Each stair detector of a floor robot shines infrared light (940 nm) down and watches for its reflection. It needs a housing that keeps dust out and lets the light through.

Datum: the centre of the housing's lower face, z up. That face rests on a ledge in the robot's underside, 16 mm above the floor. The ledge has a 19 x 9 mm opening. The well above it is 22.1 x 12.1 mm and 6 mm deep, open at the top, with free room above.

Inside go two parts, both from above:
- a black holder for lamp and receiver, 17 x 5.4 mm, from z = 1.1 to 8, centred at y = -0.8. From it a wall, 1.6 x 5.2 mm, reaches down to z = 0 to keep stray light from crossing;
- a circuit board, 19.6 x 9.6 x 1 mm, with its underside at z = 8.

There is no load beyond handling. Expect dust, damp floors and wiping. 300,000 a year.

Clear polycarbonate passes 940 nm and stands knocks and a damp wipe. Moulded in a polished tool, the whole housing can be one piece: a small tub whose bottom is the window.

The window is 1.1 mm thick. A clear pane would carry light sideways from the lamp straight to the receiver, so I cut a slot of 1.8 × 5.4 mm through it. The holder's black wall stands in the slot and blocks the straight way through the pane. It doesn't seal it: by itself the wall leaves a gap of 0.1 mm all round, which would let in fine dust and damp. So I fill that gap with black neutral-cure silicone, of an alkoxy grade, which spares polycarbonate. A bead 0.5 mm thick is laid round the root of the wall just before the holder goes in, and what comes out below is wiped off. A repair that lifts the holder out tears the bead, and then needs a new one.

The tub is 22 × 12 mm outside and tapers by 0.6° to drop into its well, where it rests on the ledge and covers the opening. Its walls are 2 mm thick. At z = 8 they step back to a ledge for the board, with 0.1 mm of play round it. The rim rises to 9.6 mm, just above the board. That leaves a shallow trough for hot melt, which fixes the board and peels off for a repair. A bead of the same hot melt between the tub's sides and the top of the well holds the housing down when the robot is turned over or wiped from below. Silicone and hot melt go in at assembly, so the program below draws the moulded housing alone.

CAD program (OpenSCAD, mm):

```openscad
// Detector cover.

$fn = 96;

DRAFT = 1.0;
RIB_DRAFT = 0.6;
DETECTOR = [22, 12];
DETECTOR_LEDGE = 8;
DETECTOR_BOARD = [19.6, 9.6];
DETECTOR_PANE = 1.1;
HOLDER = [17, 5.4];
HOLDER_Y = -0.8;
DIVIDER_T = 1.6;
eps = 0.001;

w = DETECTOR[0];
d = DETECTOR[1];
top = DETECTOR_LEDGE + 1.6;

// A w x d block with corners of radius r at z0, narrowing on its way down to z1.
module drafted(w, d, r, z0, z1, draft = DRAFT) {
    h = z0 - z1;
    hull()
        for (x = [-1, 1] * (w / 2 - r), y = [-1, 1] * (d / 2 - r))
            translate([x, y, z1])
                cylinder(h = h, r1 = r - h * tan(draft), r2 = r);
}

difference() {
    drafted(w, d, 1.5, top, 0, RIB_DRAFT);
    drafted(DETECTOR_BOARD[0] + 0.2, DETECTOR_BOARD[1] + 0.2, 0.6, top + eps, DETECTOR_LEDGE, 0);
    drafted(w - 4, d - 4, 0.6, DETECTOR_LEDGE + eps, DETECTOR_PANE);
    // for the holder's wall, sealed with black silicone at assembly
    translate([-(DIVIDER_T + 0.2) / 2, HOLDER_Y - HOLDER[1] / 2, -eps])
        cube([DIVIDER_T + 0.2, HOLDER[1], DETECTOR_PANE + 2 * eps]);
}
```
